Needed: 80,000 a year of a part that keeps two stacked circuit boards apart in a small drone. The boards float on rubber at four posts, and one of these goes round each post.

With the lower board's top face as datum:

- The upper board's underside is 4.3 mm up.
- Both boards have a 3.8 mm hole round the post, with a 1.9 mm slot running outward from it. The lower board's ear is 6.2 mm wide.
- The post is 2.96 mm across at the datum and 2.85 at the upper board. The part must not touch it, or vibration bypasses the rubber.
- A USB plug is pushed in from below, close to one post. Take 35 N, all on one part, passed straight to the upper board.

The job is pure compression, so a plain stiff sleeve is enough. I injection mould it in PA6 in a two-plate mould.

It is 4.3 mm long and 5.3 mm across at the wide end, which fits the 6.2 mm ear. The bore is 3.8 mm at its narrow end, which leaves about 0.46 mm to the post all round when the part is centred. The bore and the outside taper the same way at 0.55 degrees, so the wall is an even 0.71 mm and the part comes off its core pin.

Nothing on the post centres it. A 3.2 mm bore would leave only 0.17 mm all round, and a part that sat that far to one side when the boards close on it would touch the post and stay there. So the bore is as wide as the board's hole, and each part is glued to the lower board, after that board is soldered and before it goes on its posts. A 3.7 mm pin through hole and bore centres the part to 0.1 mm, which leaves about 0.36 mm to the post. The glue goes outside, on the 0.45 mm of ear beyond the part, clear of the slot.

The outside has to be wider than the board's hole. At the narrow end, 5.22 mm over a 3.8 mm hole with its slot leaves 8.6 mm² of contact, so 35 N gives 4.1 MPa on the board. In the wall, 35 / 10.0 mm² is 3.5 MPa. Both are low for nylon and for circuit board.

The part in FreeCAD (millimetres):

```python
"""Board spacer."""

import FreeCAD as App
import Part
from FreeCAD import Vector
from math import radians, tan

BOARD_T = 1
FC_Z = 11.4
VTX_Z = 16.7
SPACER_D, SPACER_BORE, SPACER_H, SPACER_DRAFT = 5.3, 3.8, VTX_Z - FC_Z - BOARD_T, 0.55  # bored as wide as the board's hole: one pin centres both for gluing


def make_spacer():
    """A stiff sleeve between the boards, glued to the lower board round its hole, clear of the post; it hands the push of a USB plug on to the upper board."""
    lean = SPACER_H * tan(radians(SPACER_DRAFT))
    sleeve = Part.makeCone(SPACER_D / 2, SPACER_D / 2 - lean, SPACER_H)
    bore = Part.makeCone(SPACER_BORE / 2 + lean, SPACER_BORE / 2, SPACER_H)
    return sleeve.cut(bore)


result = make_spacer()
Part.show(result)
```
